The rotor of a servo motor is balanced by taking metal away at its two ends. Design the piece that offers this metal.

- Shaft seat: steel, 30.05 mm across.
- It lies flat against the end of the rotor. At one end a shaft collar, 37 mm across, leaves exactly 5 mm for it.
- Magnets lie at the rotor's end between 54 and 62 mm diameter. The piece keeps them from creeping out and must not draw off their flux.
- The stator's bore round it is 64 mm.
- It must hold on the shaft at 4000 rpm from -15 to 130 °C.

Both ends take the same piece: 6,000 a year.

Steel against the magnets' ends would short part of their flux, so the ring is aluminium, 6061-T6, turned from tube and faced to 5 mm.

Aluminium grows faster than the shaft: over 110 K a 30 mm bore gains about 0.04 mm on it. The bore is therefore 29.97 mm, a grip of 0.08 mm, and half of that is left at 130 °C. At -15 °C the grip grows to 0.093 mm. The stretch at the bore is then 0.093 / 30, which at 69 GPa is about 214 MPa and below the alloy's yield. The ring goes on warm.

The outside is 61 mm. That covers nearly the whole end of each magnet and leaves 1.5 mm to the stator all round. The ring is solid, so metal can be drilled out wherever balance asks. All edges have 0.5 mm chamfers.

The part in FreeCAD (millimetres):

```python
"""Balance ring."""

import FreeCAD as App
import Part
from FreeCAD import Vector

LEAD_IN = 0.5
CORE_SEAT = 30
CORE_GRIP = 0.05
BALANCE_D, BALANCE_T = 61, 5
BALANCE_GRIP = 0.08  # half of it is left at 130 C
CORE_SEAT_D = CORE_SEAT + CORE_GRIP
BALANCE_BORE = CORE_SEAT_D - BALANCE_GRIP


def tube(bore, outer, length):
    ring = Part.makeCylinder(outer / 2, length)
    return ring.cut(Part.makeCylinder(bore / 2, length))


ring = tube(BALANCE_BORE, BALANCE_D, BALANCE_T)
ring = ring.makeChamfer(LEAD_IN, [e for e in ring.Edges if isinstance(e.Curve, Part.Circle)])

result = ring
Part.show(result)
```
